A water probe, a titanium cylinder 105 mm across, hangs lengthwise beneath the side rail of a seafloor rover in two split clamps. The upper jaws exist; needed are the lower ones, two a year. The split plane passes through the probe's axis and is tilted by 28 degrees. Each upper jaw is 30 mm thick along the probe and stops 1 mm short of the split plane, with M8 threads 20 mm deep, 67 mm either side of the axis and square to the plane. Screws 90 mm long come up from below. At 3 g in the crane the more heavily loaded clamp holds 300 N. The probe's surface mustn't be scratched, and seawater reaches everything.

The jaw has to pull the probe up against its partner without marking it, so I make it of acetal, which is softer than titanium and doesn't corrode. It is routed from 30 mm plate to match the upper jaw, then drilled edgewise.

The jaw also stops 1 mm short of the split plane. That leaves a 2 mm gap in all, so the screws close on the probe and not on the other jaw.

It reaches 72 mm below the axis. A 90 mm screw then has 17 mm in the thread above, about two diameters. Under the probe 19.5 mm of wall remains. With 300 N in the middle of the 134 mm between screws, that wall sees only 5 MPa. The screws' own pull bends it more, as the jaws never meet. At 1 N m each M8 screw pulls with up to 1000 N. Together with the load that makes 2300 N, or 40 MPa at the very most, since the bore spreads it; acetal yields at some 65. So the screws are tightened to 1 N m and no further.

The jaw is 160 mm wide, which leaves 8.5 mm outside each 9 mm screw hole and 10 mm between hole and probe.

The model, in CadQuery:

```python
"""Probe cap, the lower jaw. The origin lies on the probe's axis; z (UP) runs along the probe, and y (RIGHT) square to the split plane, toward the upper jaw."""

import cadquery as cq

SIDES = (-1, 1)
CLEAR = {3: 3.4, 4: 4.5, 5: 5.5, 6: 6.6, 8: 9, 10: 11, 12: 13.5}

CLAMP_GAP = 1
CLAMP_T = 30
CTD_D = 105
CTD_CLAMP_W = 160
CTD_CAP_H = 72
CTD_SCREW_U = 67

bore = cq.Workplane("XY").circle(CTD_D / 2).extrude(CLAMP_T)

result = (
    cq.Workplane("XY", origin=(0, -CTD_CAP_H, 0))
    .box(CTD_CLAMP_W, CTD_CAP_H - CLAMP_GAP, CLAMP_T, centered=(True, False, False))
    .cut(bore)
    .faces("<Y")
    .workplane(centerOption="CenterOfBoundBox")
    .pushPoints([(s * CTD_SCREW_U, 0) for s in SIDES])
    .hole(CLEAR[8])
)
```
